Rear half of a robot's left forearm, 100 a year. Datum: elbow axis along y, x outward, y rearward, z up.

It carries two servos, each 41 x 21 x 27 mm with the shaft 10.5 from one end, 1.2 N m at stall. They are laid in from the front. The elbow servo has its output forward, its tail down, an M2 hole at z −27.5 in its rear face (y 13.5), and a 9 mm bush fixed to its back on the axis. The wrist servo lies across the end, from z −30.7 to −57.7, shaft down at y −10, tail rearward, with an M2 hole at y 17.5 in its lower face. A 10 mm hub is put on its shaft later.

The elbow fork's cheeks, at y ±19.7, reach 22.2 mm from the axis where they pass over the arm. The elbow bends 110° inward, and a lead of three 1.4 mm wires, 3 mm thick when bunched, comes over the top from the fork. A front cover begins at y −17.8. A cuff under the end is held by M2 screws into the wrist servo at x ±8, y −10 and 9.5.

The servos set the shape: a slim box with a round head, walls 1.4 mm thick, sintered in PA12. It is 24.2 mm wide and ends at z −59.2.

Within the fork's sweep the rear face is set in to y 19.2, 0.5 mm off the cheek. Below, it steps out to 22.1 to take the wrist servo's tail.

The bush sits snugly in a 9.2 mm hole. With the tail screw, 27.5 mm away, it takes the elbow's torque: 1,200 / 27.5 = 44 N on each.

As the elbow closes, the inner wall would come under the fork and pinch the lead. So a window runs over the head and down the inner side to z −23, with rounded edges. A rib inside has a slot for the lead, to keep a tug from its plug. The wires are pressed into it one behind another. At their own width of 1.4 mm it would not grip, so it is 1.1 mm wide and squeezes them by 0.3 mm.

The end plate has a 10.8 mm hole for the hub, and a 7 mm slot from it to the front edge lets the shaft in sideways. Four more holes pass the cuff's screws. A fifth, at y 17.5, is countersunk for the wrist servo's own screw, whose head must lie flush under the cuff.

The part in FreeCAD (millimetres):

```python
"""Forearm rear."""

import math
import FreeCAD as App
import Part
from FreeCAD import Vector

ARM_OFFSET = 10
NOSE, TAIL, CASE = 10.5, 30.5, 13.5      # half its width, axis to tail, half its height
MOUNT_X, MOUNT_Y, TAIL_HOLE = 19.5, 8, 27.5           # its M2 holes
MOUNTS = [(MOUNT_X, MOUNT_Y), (MOUNT_X, -MOUNT_Y)]
AXIS_HOLES = [(0, MOUNT_Y), (0, -MOUNT_Y)]
SOCKET_Y = 6.6
LEAD_D = 1.4
COMB_SLOT = LEAD_D - 0.3                 # squeezes the wires
LEAD_WAY = 3.6
FIT, SNUG = 0.2, 0.1                     # play beside a servo, and on the faces that are screwed
POCKET = NOSE + FIT
BUSH_D = 9
CHEEK_IN = 19.7
INNER = CHEEK_IN - 0.5                   # half width of a link that swings in a fork
CLEAR = 2.4
SPOT = 4.4
SINK_D = 4.5
LEAD_IN = 0.4
WALL = 1.4
ARM_W, ARM_D, ARM_RECESS = POCKET + WALL, (NOSE + TAIL) / 2 + FIT + WALL, 23.5   # half width, half depth, radius of the recess for the fork, whose flat ends 1 short of it
SWIVEL = TAIL + FIT + CASE               # hinge axis to the middle of the swivel servo
ARM_END = SWIVEL + CASE + SNUG + WALL
ARM_SEAT = 19.5                          # heads of the long case screws
LEAD_CORNER, COMB_Z = 8.7, (-14.5, -12.5)   # way out for a lead past the swivel servo's nose, used in the upper arm only; ribs that hold the leads
WINDOW_TOP = 35
FOREARM_WINDOW = -23
WRIST_NECK = 10
SEAM = 0.1
X, Y, Z = Vector(1, 0, 0), Vector(0, 1, 0), Vector(0, 0, 1)
FAR = 120


def pm(size):
    return (-size, size)


def block(x, y, z):
    return Part.makeBox(x[1] - x[0], y[1] - y[0], z[1] - z[0], Vector(x[0], y[0], z[0]))


def rod(point, way, d, length):
    """A boss or a hole that starts at the point."""
    return Part.makeCylinder(d / 2, length, point, way)


def sink(point, way, d, depth):
    """A countersink or lead-in of 90 degrees, d across at the point."""
    return Part.makeCone(d / 2, d / 2 - depth, depth, point, way)


def oblong(u, v, r, z):
    """A rectangle with round corners, at height z."""
    q = r * math.sqrt(0.5)
    corners = [(u[0] + r, v[0] + r, 180), (u[1] - r, v[0] + r, 270),
               (u[1] - r, v[1] - r, 0), (u[0] + r, v[1] - r, 90)]
    arcs = []
    for cx, cy, start in corners:
        points = []
        for angle in (start, start + 45, start + 90):
            a = math.radians(angle)
            points.append(Vector(cx + r * math.cos(a), cy + r * math.sin(a), z))
        arcs.append(points)
    edges = []
    for arc, following in zip(arcs, arcs[1:] + arcs[:1]):
        edges.append(Part.Arc(*arc).toShape())
        edges.append(Part.LineSegment(arc[2], following[0]).toShape())
    return Part.Wire(edges)


def lead_in(place, u, v, r=0.3, size=0.5):
    """The chamfer round the mouth of a pocket, which opens toward the z of its place."""
    rims = [oblong((u[0] - k, u[1] + k), (v[0] - k, v[1] + k), r + k, k - size) for k in (-0.05, size + 0.05)]
    return Part.makeLoft(rims, True, True).transformed(place.toMatrix())


def arch(r, bottom, depth):
    """A prism along y with a round top about the hinge axis."""
    a, b = Vector(-r, -depth, 0), Vector(r, -depth, 0)
    c, d = Vector(r, -depth, bottom), Vector(-r, -depth, bottom)
    wire = Part.Wire([
        Part.Arc(a, Vector(0, -depth, r), b).toShape(),
        Part.LineSegment(b, c).toShape(),
        Part.LineSegment(c, d).toShape(),
        Part.LineSegment(d, a).toShape(),
    ])
    return Part.Face(wire).extrude(Y * (2 * depth))


def at_swivel(x, y, z):
    """A point given from the middle of the swivel servo, z toward the wrist."""
    return Vector(y, x - ARM_OFFSET, -SWIVEL - z)


inside, recessed = ARM_D - WALL, INNER - WALL
down = Vector(0, 0, -1)

# a hinge servo lengthwise, a swivel servo across the end
rear = arch(ARM_W, -ARM_END, ARM_D)
rounded = Part.Face(oblong(pm(ARM_W), pm(ARM_D), 2.8, -ARM_END)).extrude(Z * (ARM_END + ARM_W + 1))
rear = rear.common(rounded)
# room for the fork's cheeks, blended into the face
rear = rear.cut(Part.makeCone(ARM_RECESS - 1, ARM_RECESS + 2.5, ARM_D + 0.5 - INNER, Vector(0, INNER, 0), Y))
rear = rear.cut(arch(POCKET, -TAIL, recessed))
bottom = WALL - ARM_END
rear = rear.cut(Part.Face(oblong(pm(POCKET), pm(inside), 1.2, bottom)).extrude(Z * (-ARM_RECESS - 3.5 - bottom)))

# the front is a part of its own, with a tongue that closes the way in for the spline
seam_y = WALL - INNER + SEAM
rear = rear.cut(block(pm(FAR), (-FAR, seam_y), pm(FAR)))
rear = rear.cut(block(pm(3.4 + SEAM), (-FAR, -ARM_OFFSET - 3), (-FAR, -5)))

# pads on the servo's faces
for pad in (
    block(pm(3.2), (CASE, inside), (-TAIL, -ARM_RECESS - 3)),
    block(pm(3.2), (CASE, recessed), (-TAIL, 3.2 - TAIL_HOLE)),
    block(pm(POCKET - FIT), (CASE, recessed), COMB_Z),
):
    rear = rear.fuse(pad)
rear = rear.removeSplitter()
for x in pm(SOCKET_Y):   # a lead is pressed into this slot on edge, so that no pull reaches its plug
    rear = rear.cut(block((x - COMB_SLOT / 2, x + COMB_SLOT / 2), (CASE, recessed), COMB_Z))

seat = Vector(0, ARM_SEAT, -TAIL_HOLE)
holes = [
    rod(Vector(0, 0, 0), Y, BUSH_D + 2 * SNUG, ARM_D),   # the bush sits snug: with the tail screws it takes the servo's torque, 44 N at stall
    sink(Vector(0, INNER, 0), Vector(0, -1, 0), BUSH_D + 2 * SNUG + 0.6, 0.4),
    # a clearance hole under the head's seat, and a counterbore over it
    rod(seat, Vector(0, -1, 0), CLEAR, ARM_SEAT - CASE + 0.3),
    rod(seat, Y, SPOT, 12),
    rod(at_swivel(0, 0, CASE), down, WRIST_NECK + 0.8, 3),
    rod(at_swivel(TAIL_HOLE, 0, CASE), down, CLEAR, 3),
    sink(at_swivel(TAIL_HOLE, 0, ARM_END - SWIVEL), Z, SINK_D, 1.2),
]
for y in pm(LEAD_CORNER):   # across the seam, so that a lead can be laid in under the front; used in the upper arm only
    holes.append(rod(at_swivel(-LEAD_CORNER, y, CASE - 0.5), down, LEAD_WAY, 3))
for x, y in MOUNTS + AXIS_HOLES:
    holes.append(rod(at_swivel(x, y, CASE), down, CLEAR, 3))
for hole in holes:
    rear = rear.cut(hole)

mouth = App.Placement(Vector(0, seam_y, 0), App.Rotation(X, 90))
rear = rear.cut(lead_in(mouth, pm(POCKET), (WALL - ARM_END, 0), size=LEAD_IN))

# The window for the leads. Its edges are rounded.
# The inner wall is left out as far as it would come under the fork, so the elbow cannot close on the lead.
top = math.radians(WINDOW_TOP)
edge, middle = Vector(math.cos(top), 0, math.sin(top)), POCKET + WALL / 2
corners = [(0, 0), (20 * edge.x, 20 * edge.z), (0, 20), (-20, 20), (-20, FOREARM_WINDOW),
           (SNUG - POCKET, FOREARM_WINDOW), (SNUG - POCKET, 0), (0, 0)]
window = Part.Face(Part.makePolygon([Vector(x, -recessed, z) for x, z in corners]))
rear = rear.cut(window.extrude(Y * (2 * recessed)))
for end in (edge * middle, Vector(-middle, 0, FOREARM_WINDOW)):
    rear = rear.fuse(rod(end + Y * (1 - recessed), Y, WALL - SNUG, 2 * recessed - 0.5))

result = rear.removeSplitter()
Part.show(result)
```
